Please design the sheet for a servo motor's stator pack, which is 60 mm long. Datum: shaft axis, x right seen from the rear, y up.

Inside turns a six-pole rotor, 45.2 mm across, at up to 2,000 rpm. Its magnets cover 54° each and put 0.72 T into the gap. The winding has 18 coil sides 20° apart, the first on +x. Each holds 65 wires of 0.63 mm, inserted from the bore, inside a liner 0.25 mm thick.

The pack is shrunk into an aluminium housing bored to 78 mm. It must still grip when both are 60 K warmer, and react 6 Nm. On its way in it is guided by a 3 mm pin that stands out of the bore's wall, parallel to x, with its inner end at (-37.1, 6.8). The yearly need is 600,000 sheets.

The field reverses at 100 Hz (2,000 rpm, three pole pairs), so I take 0.5 mm M400-50A and stamp it.

The bore is 46 mm, for 0.4 mm of clearance. The outside is 78.1 mm: of its 0.1 mm of interference, 60 K takes back 0.05 mm.

The slots widen outward, so the teeth keep an even 3.6 mm. One tooth gathers the flux of an 8.0 mm pitch: 0.72 x 8.0/3.6 = 1.6 T, a little more with the varnish between sheets. Behind the round slot bottoms 5 mm of yoke remains, at a similar load. Each slot has about 58 mm² for 20 mm² of copper, its enamel and the insulation. The 2.2 mm opening lets the wires in singly.

The pin's notch is 3.3 mm wide and lies behind a tooth, where the yoke is deepest. It leaves 4.6 mm of iron to the nearest slot.

The model, in build123d:

```python
"""Stator lamination."""

from math import cos, radians, sin, tan
from build123d import *

SLOTS = 18
SLOT_PITCH = 360 / SLOTS
STATOR_D = 78
STATOR_BORE = 46
SHEET_T = 0.5
SHRINK = 0.1  # stator in the housing; half of it is left at rated heat
KEY_D = 3
KEY_X = -37.1
KEY_Y = 6.8
KEY_PLAY = 0.3
KEY_NOTCH = [(x, KEY_Y + side * (KEY_D + KEY_PLAY) / 2) for x, side in ((KEY_X + 0.3, 1), (-39.2, 1), (-39.2, -1), (KEY_X + 0.3, -1))]
STATOR_SLOT = (30.5, 3.5, 24, 2.2)  # centre and radius of its round bottom, radius of its shoulder, opening


def polar(r, angle):
    return r * cos(radians(angle)), r * sin(radians(angle))


def lean(length, angle):
    return length * tan(radians(angle))


def slot_half_width(slot, r, inset=0):
    """Half the width of a slot between parallel teeth, r from the axis."""
    centre, radius = slot[:2]
    return (radius - inset) / cos(radians(SLOT_PITCH / 2)) - lean(centre - r, SLOT_PITCH / 2)


def slot_shape(slot, inset=0, start=None, z=0):
    """A round-bottomed slot on +x, from its shoulder (or from start) outward."""
    centre, radius, shoulder, _ = slot
    start = start or shoulder
    dx, dy = polar(radius - inset, 90 + SLOT_PITCH / 2)
    half = slot_half_width(slot, start, inset)
    with BuildSketch(Plane.XY.offset(z)) as shape:
        with BuildLine():
            Polyline((centre + dx, dy), (start, half), (start, -half), (centre + dx, -dy))
            ThreePointArc((centre + dx, -dy), (centre + radius - inset, 0), (centre + dx, dy))
        make_face()
    return shape.sketch


def lamination_shape(outside, bore, slot):
    one = slot_shape(slot)
    with BuildSketch() as shape:
        Circle(outside / 2)
        Circle(bore / 2, mode=Mode.SUBTRACT)
        with PolarLocations(0, SLOTS):
            add(one, mode=Mode.SUBTRACT)
        with PolarLocations(slot[2], SLOTS):
            Rectangle(4, slot[3], mode=Mode.SUBTRACT)
    return shape.sketch


with BuildPart() as sheet:
    extrude(lamination_shape(STATOR_D + SHRINK, STATOR_BORE, STATOR_SLOT), SHEET_T)
    with BuildSketch():
        Polygon(*KEY_NOTCH, align=None)
    extrude(amount=SHEET_T, mode=Mode.SUBTRACT)

result = sheet.part
```
